A drone stands on two skids. Each is held by two clamps bored 25.2 mm and 29 mm long, centred 82 mm either side of the skid's middle, and each end carries a foam pad 75 mm long with a 25 mm bore. To keep the craft from tipping, the pads' centres must lie at least 200 mm from the middle. In a hard landing each pad pushes up with 2.8 kN, and the skid must spring back. It is used on wet grass and gravel, and 100 are needed a year.

Clamps and pads ask for a straight 25 mm round, so a length of tube does it. At 500 mm long the pads end flush with the tube and their centres lie 212.5 mm from the middle.

The tube bends most at the clamp's outer face, 116 mm from the pad's centre: 2.8 kN x 116 mm = 325 N m. With a 2 mm wall the section modulus is 770 mm³, so the stress is 422 MPa. 7075-T6 yields at 503 and springs back; 6061-T6, at 276, would stay bent.

There are no cross holes to weaken it. The tube is sawn to length and both mouths are countersunk by 0.5 mm, as fingers reach them. The outer edges lie under the pads and stay as sawn. The tube is then anodised, as bare 7075 pits in the wet.

CAD program (build123d, mm):

```python
"""Skid tube."""

import math
from build123d import *

LEAD_IN = 0.5
SKID_LEN = 500
SKID_D = 25
SKID_WALL = 2
SKID_BORE = SKID_D - 2 * SKID_WALL


def rims(piece, d):
    """The round edges of that diameter."""
    return piece.edges().filter_by(GeomType.CIRCLE).filter_by(lambda edge: math.isclose(edge.radius, d / 2))


def tube_section(d, wall, plane):
    with BuildSketch(plane) as section:
        Circle(d / 2)
        Circle(d / 2 - wall, mode=Mode.SUBTRACT)
    return section.sketch


with BuildPart() as skid:
    extrude(tube_section(SKID_D, SKID_WALL, Plane.XZ), SKID_LEN / 2, both=True)
    chamfer(rims(skid, SKID_BORE), LEAD_IN)  # the open mouths; the outer edges lie under the pads

result = skid.part
```
